Between two flanges of a robot joint runs an open groove with bolt heads in it. A ring must close it against dust and splashes, go on after the bolts are tight, and come off again by hand.

Heights are from the seam's face:

- Fixed flange: 114 mm across up to 3 mm, then a 112 mm seat up to 5 mm. At the seat's foot is a groove 110.8 mm across and 0.9 mm wide.
- Opposite side: a rim, 112 mm across, from 11.5 to 13 mm, then a 114 mm wall. On three seams in five this rim is nylon, greased, and turns against the flange at up to 180°/s.
- Ten bolt heads with 10 mm washers stand on a 98 mm circle, from 5 to 9.5 mm, at 90° and 270° and 24° and 48° to each side.
- Beside each bolt, 11° on, an 11 mm hole goes through the flange.
- The ring must stay with the fixed flange.
- 4,000 a year.

The ring has to stretch over its seat, bear grease and rub at 56 mm × π rad/s, about 0.18 m/s. Nitrile rubber does all three, and compression moulding gives the section in one piece.

It grips at one edge and slides at the other. The foot is moulded 110 mm across for the 112 mm seat, with a bead that drops into the groove and keeps it from creeping sideways. The lip is moulded at 111 mm, so it presses the nylon rim more lightly. It ends 0.3 mm short of the wall.

Grip alone might let the lip's drag turn the band. Four lugs therefore reach about 1.4 mm into the flange's holes, 0.08 mm oversize on the diameter. The seat stretches the band 1 mm outward all round, so their arcs are moulded about a radius of 48 mm and come to lie on the holes' 49 mm. Moulded at 49 mm, each lug's outer corners would overlap the hole's wall by about 0.9 mm. Between foot and lip the section thickens to 2.7 mm next to the flange, then tapers to the lip, so the band doesn't sink in between the bolt heads.

The model, in FreeCAD:

```python
"""Large band, drawn as moulded. Z = 0 is the seam's face."""

import FreeCAD as App
import Part
from FreeCAD import Vector

BAND_T = 1
BAND_GAP = 0.3
KEY_TURN = 11  # from a bolt to the hole beside it
BAND_LIP_STRETCH = 1  # on the diameter; the foot is stretched more
BEAD_H, BEAD_W, BAND_BELLY, BAND_PLAY = 0.6, 0.9, 2.7, 0.1  # the groove for the band's bead; its thickness over the bolts
LUG_DEPTH, LUG_GRIP = 1.5, 0.08
LUG_ANGLES = [side + reach + KEY_TURN for side in (90, 270) for reach in (-48, 48)]  # in the holes beside the outermost bolts
SLIDE_T = 1.5


class LARGE:
    """The large joint's seam. Heights are from its face."""

    seam_d, rim_t, gap, band_lap, band_stretch = 114, 5, 8, 2, 2
    bolt_r, eye_d = 49, 11
    band_foot = rim_t - band_lap


def band_seat(s):
    return s.seam_d - 2 * BAND_T


def bead_seat(s):
    return band_seat(s) - 2 * BEAD_H


def band_section(s):
    """A bead at the foot, a thick belly over the bolts, and a thin lip."""
    outer, top, bead, ledge = s.seam_d / 2, s.rim_t + s.gap, s.band_foot + BEAD_W - BAND_PLAY, s.rim_t + BAND_PLAY
    lip, land, root = (band_seat(s) - BAND_LIP_STRETCH) / 2, (band_seat(s) - s.band_stretch) / 2, (bead_seat(s) - s.band_stretch) / 2
    return [(outer, s.band_foot), (outer, top - BAND_GAP), (lip, top - BAND_GAP), (lip, top - SLIDE_T), (outer - BAND_BELLY, ledge + s.gap / 3),
            (outer - BAND_BELLY, ledge), (land, ledge), (land, bead), (root, bead), (root, s.band_foot)]


s = LARGE
origin, axis = Vector(0, 0, 0), Vector(0, 0, 1)

tip, ledge = s.bolt_r + s.eye_d / 4, s.rim_t + BAND_PLAY
points = [Vector(x, 0, z) for x, z in band_section(s)]
section = Part.Face(Part.makePolygon(points + points[:1]))
section.rotate(origin, axis, LUG_ANGLES[0])  # the hoop's seam edge falls inside a lug
hoop = section.revolve(origin, axis, 360)

width = 0.9 * s.eye_d
arm = Part.makeBox(band_seat(s) / 2 - tip, width, s.gap / 3, Vector(tip, -width / 2, ledge))

foot = ledge - LUG_DEPTH
lug = Part.makeBox(s.eye_d / 4 - BAND_T, s.eye_d, LUG_DEPTH, Vector(tip, -s.eye_d / 2, foot))
hole_r = s.bolt_r - s.band_stretch / 2  # the seat stretches them out onto the holes
lug = lug.common(Part.makeCylinder((s.eye_d + LUG_GRIP) / 2, LUG_DEPTH, Vector(hole_r, 0, foot)))

lugs = [shape.rotated(origin, axis, angle) for angle in LUG_ANGLES for shape in (arm, lug)]
result = hoop.multiFuse(lugs).removeSplitter()
Part.show(result)
```
